A cable bundle 18 mm thick rises through the hollow input shaft of a robot's waist reducer. The shaft spins at up to 3,750 rpm, while the bundle twists slowly, 170° either way. Something must keep the two apart.

Heights are from the reducer's output face, up positive. Above that face sits the hub of the turning shoulder. It has a recess 33 mm across and 2 mm deep, then a 27 mm bore up to its top at +14 mm. Hub and output face are bolted together and turn as one. Below, the shaft and its pulley have a 29 mm bore that ends at -72 mm. Spinning screw heads reach down to -75 mm.

The bundle rubs lightly along the inside and bends away at both ends. The space is greasy and closed. We need 200 a year.

Cable jackets will rub here for years, so I want a slippery material that needs no coating. Acetal turns cleanly from rod, and 200 a year doesn't justify a mould.

The tube has a 23 mm bore, which leaves 2.5 mm round the bundle. Its outside is 26.9 mm: a sliding fit in the hub's 27 mm bore, and 1.05 mm clear of the spinning shaft all round. The wall between is 1.95 mm.

A collar 32 mm across and 1.9 mm thick sits in the hub's recess. Bolting the reducer to the hub traps it, so the tube needs no screws and turns with the shoulder.

A 2 mm collar would have no play in the recess: if it came out 0.1 mm too thick, it would hold the reducer off the hub, and the bolts would clamp on plastic. So the collar is turned to 1.9 mm (+0/-0.1), and I ask the hub's designer to hold the recess to 2 ±0.1 mm. At the tightest the collar just fills the recess. The play is 0.3 mm at most, which lets the tube lean about 0.7 mm at the shaft's lower end, still inside the 1.05 mm. The tube may also slip round a little in the hub, which does no harm.

The length is 92 mm. The top ends flush with the hub at +14 mm, and the lower end at -78 mm, which is 3 mm past the screw heads. Both mouths of the bore have a 0.5 mm chamfer where the cables bend away.

The part in CadQuery (millimetres):

```python
"""J1 guard tube."""

import cadquery as cq

LEAD_IN = 0.5
J1_SEAT_Z = 154
FORK_HUB_TOP = 212
J1_UNIT_LENGTH = 44
J1_FACE_Z = J1_SEAT_Z + J1_UNIT_LENGTH
J1_TUBE = (27, 23, 92)
GUARD_COLLAR = 1.9  # thickness, +0/-0.1; the hub's recess is 1.9 to 2.1 deep


def turned(profile):
    """Revolves (radius, z) points about z."""
    return cq.Workplane("XZ").polyline(profile).close().revolve(360, (0, 0), (0, 1))


def guard_profile(sizes, above):
    """A tube that keeps the harness off the fast hollow shaft; its collar is trapped on the reducer's face at z = 0."""
    outside, inner, length = sizes[0] / 2 - 0.05, sizes[1] / 2, sizes[2]
    end = above - length
    return [(inner + LEAD_IN, end), (outside - 0.3, end), (outside, end + 0.3), (outside, 0), (sizes[0] / 2 + 2.5, 0), (sizes[0] / 2 + 2.5, GUARD_COLLAR), (outside, GUARD_COLLAR),
            (outside, above - 0.3), (outside - 0.3, above), (inner + LEAD_IN, above), (inner, above - LEAD_IN), (inner, end + LEAD_IN)]


J1_GUARD_PROFILE = guard_profile(J1_TUBE, FORK_HUB_TOP - J1_FACE_Z)

result = turned(J1_GUARD_PROFILE)
```
